- A cylinder slides back and forth over this piston, which stands still on a 19.05 mm shaft.
- Datum: the piston's middle. Retaining rings on the shaft face it at 6.45 mm to each side.
- Cylinder bore: 31.755 to 31.79 mm. Bushings elsewhere guide it, so the piston must carry no side load, even when they wear.
- Seals: a four-lobed ring AS568-121 (2.62 mm cord) to the bore, with low friction, and an O-ring AS568-018 (1.78 mm cord) to the shaft.
- Every second piston also carries a magnet strip, 4.8 mm wide and 3.2 mm thick, whose field must reach switches outside the bore.
- Air at up to 0.69 MPa on either side, which pushes with about 350 N.
- 1,200 a year, all alike.

The magnet rules out steel, which would draw its field inward, so I turn the piston from 6061-T6 bar. Bore, outside and all grooves are cut in one chucking, which keeps the seals concentric.

The outside is 31.3 mm, about 0.24 mm clear of the cylinder all round, so worn bushings don't bring metal onto metal. A length of 12.7 mm leaves 0.1 mm to each retaining ring.

The outer seal's groove has a floor of 27.1 mm, which squeezes the ring by only about 11 percent to keep friction low. The O-ring's groove in the bore gives 20 percent, as nothing slides there. Ramps at both mouths of the bore keep it uncut as it is pushed in to its groove.

Every piston gets the magnet's groove, used or not, so there is one part to make. Between its floor and the O-ring's groove, 1.2 mm of wall remains.

The part in CadQuery (millimetres):

```python
"""Piston."""

import math
import cadquery as cq

IN = 25.4
LEAD_IN = 0.5  # 45 degree chamfer at bores and spigots
SEAL_RAMP = 30  # degrees; lead-in wherever a seal enters
BORE_RAMP_L = 0.8
SEAL_GROOVE_W, ORING_GROOVE_W = 3.4, 2.4
PISTON_D, PISTON_L, PISTON_BORE = 31.3, 0.5 * IN, 19.1  # runs clear of the bore, also on worn bushings
PISTON_SEAL_D, PISTON_SEAL_AT = 27.1, 3  # groove floor, for a light squeeze of 11 percent
PISTON_ORING_D = 21.9
MAGNET_AT = -2.55
MAGNET_GROOVE_D, MAGNET_GROOVE_W = 24.3, 4.9


def ramp(length):
    """Rise of a seal lead-in of that length."""
    return length * math.tan(math.radians(SEAL_RAMP))


def turned(outline):
    """A body of revolution about z from (diameter, z) corners."""
    return (
        cq.Workplane("XZ")
        .polyline([(d / 2, z) for d, z in outline])
        .close()
        .revolve(360, (0, 0), (0, 1))
    )


def groove(d, floor_d, z0, z1):
    """Corners of a square groove in a face of diameter d."""
    return [(d, z0), (floor_d, z0), (floor_d, z1), (d, z1)]


half, seal, magnet, oring = PISTON_L / 2, SEAL_GROOVE_W / 2, MAGNET_GROOVE_W / 2, ORING_GROOVE_W / 2
mouth = PISTON_BORE + 2 * ramp(BORE_RAMP_L)

result = turned([
    (mouth, -half), (PISTON_D - 2 * LEAD_IN, -half), (PISTON_D, LEAD_IN - half),
    *groove(PISTON_D, MAGNET_GROOVE_D, MAGNET_AT - magnet, MAGNET_AT + magnet),
    *groove(PISTON_D, PISTON_SEAL_D, PISTON_SEAL_AT - seal, PISTON_SEAL_AT + seal),
    (PISTON_D, half - LEAD_IN), (PISTON_D - 2 * LEAD_IN, half), (mouth, half), (PISTON_BORE, half - BORE_RAMP_L),
    *groove(PISTON_BORE, PISTON_ORING_D, oring, -oring), (PISTON_BORE, BORE_RAMP_L - half)])
```
